One shaft carries a small DC motor's armature and the worm it drives. Datum: the front bearing's face on the worm side, plus toward the motor.

Front bearing 12 x 24 x 6 at 0 to 6; it holds the shaft both ways against 135 N, with a 1 mm snap ring of 11.4 bore on the worm side. The shaft is pushed through this bearing, worm first. Commutator at 8.5 to 20 and stack at 29 to 63 are pressed on, bores 8 mm. Rear bearing 6 x 15 x 5 at 71.8 to 76.8. A plastic bush with a 5.2 mm bore supports the free end, from −42 to −33.5.

The acetal wheel's axis crosses at −23.5, 20.7 mm away: 25 teeth, module 1.25, 35.1 mm across, right-hand, 16.5 degrees, teeth 0.3 mm thicker than standard. Ratio 12.5, backlash 0.2. It also pushes sideways with about 55 N in each direction. Up to 0.32 N m, 3,750 rpm, greased; 50,000 yearly.

The worm has to pass a 12 mm bearing, so it is cut into the shaft itself and its outside is 11.3 mm. Two starts give the ratio with 25 teeth, and the pitch diameter is 8.8 mm. Its threads are 0.5 mm thinner than standard: 0.3 for the wheel's thick teeth and 0.2 for backlash. It is 18.5 mm long.

I turn the shaft from C45, grind the bearing seats and polish the worm's flanks, since they rub on acetal.

The root is only 5.7 mm. Between bush and bearing the forces bend it with about 1 N m, or 57 MPa, which C45 carries well. A 5 mm tip runs in the bush.

A 14 mm collar and a groove 1.1 mm wide hold the front bearing's inner ring from both sides. The armature's seat is 8.04 mm for its press fit, and the rear journal is 6 mm.

The model, in build123d:

```python
"""Worm shaft, with z toward the motor. The brief's datum, the front bearing's face, lies at z = 2, so each z here is 2 more than in the brief; the wheel's axis crosses at z = -BOX_HALF."""

import math
from build123d import *

BOX_HALF = 21.5
MODULE = 1.25
WORM_STARTS = 2
WORM_PITCH_D = 8.8
PRESSURE = 20
BACKLASH, THICKEN = 0.2, 0.3  # both come off the steel worm; the plastic teeth gain the second
HELIX = math.degrees(math.asin(WORM_STARTS * MODULE / WORM_PITCH_D))
WORM_LEAD = WORM_STARTS * math.pi * MODULE / math.cos(math.radians(HELIX))
WORM_D, WORM_ROOT = WORM_PITCH_D + 2 * MODULE, WORM_PITCH_D - 2.5 * MODULE
FRONT_BEARING, FRONT_BEARING_Z = (12, 24, 6, 15.8), 2  # 6901
SNAP_RING, SNAP_GROOVE, LAND_D = (11.4, 14.4, 1), 1.1, 11.9
REAR_BEARING = (6, 15, 5, 8.9)
REAR_BEARING_Z = 73.8
COMMUTATOR_Z = 10.5
SHAFT_D, SHAFT_COLLAR, WORM_TIP_D, WORM_TIP, WORM_FROM, WORM_TO, WORM_NECK = 8, 14, 5, -39, -31, -12.5, -5.5
BEARING_FIT, REAR_FIT, STACK_FIT = 0.01, 0.008, 0.04  # interference on the diameter; the bearings' seats are m5
CUT = Mode.SUBTRACT


def tan(degrees):
    return math.tan(math.radians(degrees))


def level(z):
    return Plane.XY.offset(z)


def disc(plane, d, *centres):
    with BuildSketch(plane) as s:
        with Locations(*(centres or [(0, 0)])):
            Circle(d / 2)
    return s.sketch


def outline(plane, corners):
    """A polygon through (u, v) or (u, v, corner radius)."""
    turn = sum(a[0] * b[1] - b[0] * a[1] for a, b in zip(corners, corners[1:] + corners[:1]))
    with BuildSketch(plane) as s:
        Polygon(*[c[:2] for c in (corners if turn > 0 else corners[::-1])], align=None)
        for u, v, r in [c for c in corners if len(c) > 2 and c[2]]:
            fillet(s.vertices().sort_by_distance((u, v, 0))[0], r)
    return s.sketch


def turned(profile, mode=Mode.ADD):
    """Revolves (radius, z) corners about z."""
    return revolve(outline(Plane.XZ, profile), Axis.Z, mode=mode)


def helical_groove(r_floor, r_mouth, floor_width, flank, lead):
    """One turn of a right-handed groove about z, centred on +x at z = 0."""
    mouth_width = floor_width + 2 * abs(r_mouth - r_floor) * tan(flank)
    with BuildPart() as groove:
        section = outline(Plane.XZ, [(r_floor, -floor_width / 2), (r_mouth, -mouth_width / 2), (r_mouth, mouth_width / 2), (r_floor, floor_width / 2)])
        sweep(section, path=Edge.make_helix(lead, lead, r_floor), is_frenet=True)
    return groove.part


WORM_FLANK = math.degrees(math.atan(tan(PRESSURE) / math.cos(math.radians(HELIX))))
WORM_TIP_WIDTH = WORM_LEAD / WORM_STARTS / 2 + (BACKLASH + THICKEN) / math.cos(math.radians(HELIX)) - (WORM_PITCH_D - WORM_ROOT) * tan(WORM_FLANK)
SHAFT_END = REAR_BEARING_Z + REAR_BEARING[2]


def shaft_profile():
    """(radius, z) from the worm's tip to the rear journal."""
    tip, worm, neck, land, groove, collar = WORM_TIP_D / 2, WORM_D / 2, WORM_ROOT / 2 - 0.05, LAND_D / 2, SNAP_RING[0] / 2, SHAFT_COLLAR / 2
    journal, seat, rear = (FRONT_BEARING[0] + BEARING_FIT) / 2, (SHAFT_D + STACK_FIT) / 2, (REAR_BEARING[0] + REAR_FIT) / 2
    shoulder = FRONT_BEARING_Z + FRONT_BEARING[2]
    return [(tip - 0.4, WORM_TIP), (tip, WORM_TIP + 0.4), (tip, WORM_FROM), (worm, WORM_FROM), (worm, WORM_TO), (neck, WORM_TO), (neck, WORM_NECK), (worm, WORM_NECK),
            (land, WORM_NECK + 1), (land, FRONT_BEARING_Z - SNAP_GROOVE), (groove, FRONT_BEARING_Z - SNAP_GROOVE), (groove, FRONT_BEARING_Z), (journal, FRONT_BEARING_Z),
            (journal, shoulder), (collar, shoulder), (collar, COMMUTATOR_Z), (seat, COMMUTATOR_Z),
            (seat, REAR_BEARING_Z - 0.3), (seat - 0.3, REAR_BEARING_Z), (rear, REAR_BEARING_Z), (rear, SHAFT_END - 0.4), (rear - 0.4, SHAFT_END)]


groove, pitch = helical_groove(WORM_ROOT / 2, WORM_D / 2 + 0.2, WORM_TIP_WIDTH, WORM_FLANK, WORM_LEAD), WORM_LEAD / WORM_STARTS
with BuildPart() as worm:
    extrude(disc(level(WORM_FROM), WORM_D), WORM_TO - WORM_FROM)
    with Locations(*[(0, 0, k * pitch - BOX_HALF) for k in range(-5, 3)]):
        add(groove, mode=CUT)
with BuildPart() as shaft:
    turned([(0, WORM_TIP), *shaft_profile(), (0, SHAFT_END)])
    extrude(disc(level(WORM_FROM), 2 * WORM_D), WORM_TO - WORM_FROM, mode=CUT)
    add(worm.part)

result = shaft.part
```
